A carriage travels 50 mm, and slotted light barriers have to know when it nears either end; this piece interrupts them. Take as datum two M2.5 threads in the carriage's side, one 8 mm above the other, with the carriage drawn back: one beam is 2 mm behind them and the other 56 mm ahead, both in slots 7 mm below the lower thread, on a board that stands 15 mm off the carriage's side. The carriage's top is 12 mm above the lower thread, it moves at 50 mm/s in a dry closed head, there is no load, and we need 100 a year.

The beams are 58 mm apart and the travel is 50, so a blade 10 mm wide covers each of them by 1 mm at its end of travel. The controller so gets its signal 1 mm before the end.

I laser-cut it from 1 mm stainless 304 and fold it once. The upright leg lies on the carriage, and the blade stands out 10 mm at the slots' height, 5 mm short of the board. Stainless sheet blocks the light fully and needs no coating that could flake in front of a sensor. The two 2.9 mm holes sit 2 mm off the blade's middle, towards the rear, because the beams do not lie evenly about the threads. Two screws, one over the other, keep the blade level. The leg ends 0.5 mm under the carriage's top.

The model, in CadQuery:

```python
"""Flag. Blade for the light barriers; it lies on the carriage's side, x = 0. y runs to the rear from the blade's middle, z up from 11 mm below the lower thread."""

import cadquery as cq

CLEAR = {2: 2.4, 2.5: 2.9, 3: 3.4, 4: 4.5, 5: 5.5, 6: 6.6, 8: 9}
CARRIAGE_TOP = 23
FLAG_T = 1
FLAG_W = 10
FLAG_Z = 3.5
FLAG_REACH = 10
FLAG_SCREWS = [(2, 11), (2, 19)]

FLAG_TOP = CARRIAGE_TOP - 0.5

flag = (
    cq.Workplane("XZ")
    .moveTo(0, FLAG_TOP)
    .lineTo(0, FLAG_Z + 2 * FLAG_T)
    .tangentArcPoint((2 * FLAG_T, FLAG_Z), relative=False)
    .lineTo(FLAG_REACH, FLAG_Z)
    .lineTo(FLAG_REACH, FLAG_Z + FLAG_T)
    .lineTo(2 * FLAG_T, FLAG_Z + FLAG_T)
    .tangentArcPoint((FLAG_T, FLAG_Z + 2 * FLAG_T), relative=False)
    .lineTo(FLAG_T, FLAG_TOP)
    .close()
    .extrude(FLAG_W / 2, both=True)
)
screws = cq.Workplane("YZ").pushPoints(FLAG_SCREWS).circle(CLEAR[2.5] / 2).extrude(FLAG_T)

result = flag.cut(screws)
```
